Twelve loose, wound teeth have to stay a true circle until a warm housing is shrunk over them, and one ring does this at the front of the iron in each of 10,000 motors a year. Measured from the motor's axis, every tooth has a 1.5 mm hole at radius 41.6, at 30° steps, and a plastic cap that reaches to radius 41, with a 2 mm wide notch open outward from 40.65; the housing's bore has a radius of 44. In front of the iron 13 mm are free, the ring stays in the motor, is covered in resin at up to 155 °C, and must not bridge the live coils to the housing.

It stays beside the winding for life, so the ring has to insulate and stand 155 °C: PPS with 40 % glass, injection-moulded, with the mould parting at the face on the iron.

Twelve pegs, 1.3 mm thick and 2.5 long, enter the teeth. The 0.2 mm of play in their holes lets all twelve go in at once; the shrink fit does the final rounding.

Between caps and housing there is little room. The ring runs from 82.3 to 87 mm diameter, which clears the caps by 0.15 mm and the bore by 0.5. The pegs' circle lies so far in that their inner edges would overhang the ring, so each stands on a lug 1.7 mm wide that fits the cap's notch. A height of 3 mm is enough for handling and leaves the rest to the resin. Draft is 0.6°.

The model, in build123d:

```python
"""Retaining ring."""

import math
from build123d import *

TEETH = 12
PEG_D = 1.3
PEG_L = 2.5
RING_PEG_R = 41.6
CAP_DRAFT = 0.6
RING_ID = 82.3
RING_OD = 87
RING_H = 3
LUG_X, LUG_W = 40.8, 1.7                        # the rings' lugs, which carry their pegs
DOWN = (Align.CENTER, Align.CENTER, Align.MAX)


def tan(angle):
    return math.tan(math.radians(angle))


def half_section(*points):
    """A section to revolve about z, from (radius, z) or (radius, z, corner radius)."""
    with BuildSketch(Plane.XZ) as section:
        Polygon(*[p[:2] for p in points], align=None)
        for r, z, corner in (p for p in points if len(p) == 3):
            fillet(section.vertices().sort_by_distance((r, z, 0))[0], corner)
    return section.sketch


outside = RING_OD
height = RING_H

lean = height * tan(CAP_DRAFT)
with BuildPart() as ring:
    revolve(half_section((RING_ID / 2, 0), (outside / 2, 0), (outside / 2 - lean, height), (RING_ID / 2 + lean, height)), Axis.Z)
    with BuildSketch():
        with PolarLocations(LUG_X, TEETH):
            Rectangle(1.2, LUG_W, align=(Align.MIN, Align.CENTER))
    extrude(amount=RING_H, taper=CAP_DRAFT)
    with PolarLocations(RING_PEG_R, TEETH):
        Cylinder(PEG_D / 2, PEG_L, align=DOWN)
    chamfer(ring.edges().group_by(Axis.Z)[0], 0.3)

result = ring.part
```
